- Ties two rails of a workpiece frame together at a right angle, from below.
- Datum: the point where the two rails' centre lines cross.
- Rails: 50 mm square aluminium profile, undersides level. One runs past the corner; the other butts against its side, 25 mm from the datum.
- Each rail has a slot along the middle of its underside, which takes M8 slot nuts behind a 4.5 mm lip.
- Load: keeps the corner square while the vehicle brakes at 1.5 m/s² with 500 kg on the frame.
- People reach under the frame, so nothing should catch a sleeve.
- 200 a year.

To keep a corner square, each rail needs two screws, set well apart. I put them 45 and 85 mm from the crossing, so each pair resists turning over a 40 mm base. The nearer screw is still 20 mm inside the end of the butting rail.

A plain square covers all four: 130 × 130 mm, flush with the outer faces of both rails. An L shape would save 80 × 80 × 20 mm, or 0.35 kg, but need its outline cut. The square is one saw cut from 130 mm flat bar.

It is 20 mm thick, in 6061. The screws are countersunk from below, so the underside is smooth, and 15 mm of metal remains under each head. The countersinks also centre the screws, which pulls the rails square to the drilled pattern. The holes are drilled in a jig; the plate is then tumbled to take off sharp edges, and anodised.

The model, in build123d:

```python
"""Corner plate. Its underside lies on z = 0, and the origin is 45 mm straight below the datum."""

from build123d import *

CLEAR = {3: 3.4, 4: 4.5, 5: 5.5, 6: 6.6, 8: 9, 10: 11, 12: 13.5}
SUNK_HEAD = {6: (13.44, 4), 8: (17.92, 5)}  # ISO 10642: diameter, key
PLATE_T = 20
RAIL = 50
CORNER_PLATE = 130
CORNER_SCREWS = [(0, -45), (0, -85), (-45, 0), (-85, 0)]  # from where the rails' middles cross
Z = Vector(0, 0, 1)


def facing(origin, z_dir, x_dir=None):
    return Location(Plane(origin, x_dir=x_dir, z_dir=z_dir))


def countersunk(size, places):
    with Locations(*places):
        CounterSinkHole(CLEAR[size] / 2, SUNK_HEAD[size][0] / 2, counter_sink_angle=90)


with BuildPart() as plate:
    with Locations((RAIL / 2, RAIL / 2)):
        Box(CORNER_PLATE, CORNER_PLATE, PLATE_T, align=(Align.MAX, Align.MAX, Align.MIN))
    countersunk(8, [facing((x, y, 0), -Z) for x, y in CORNER_SCREWS])

result = plate.part
```
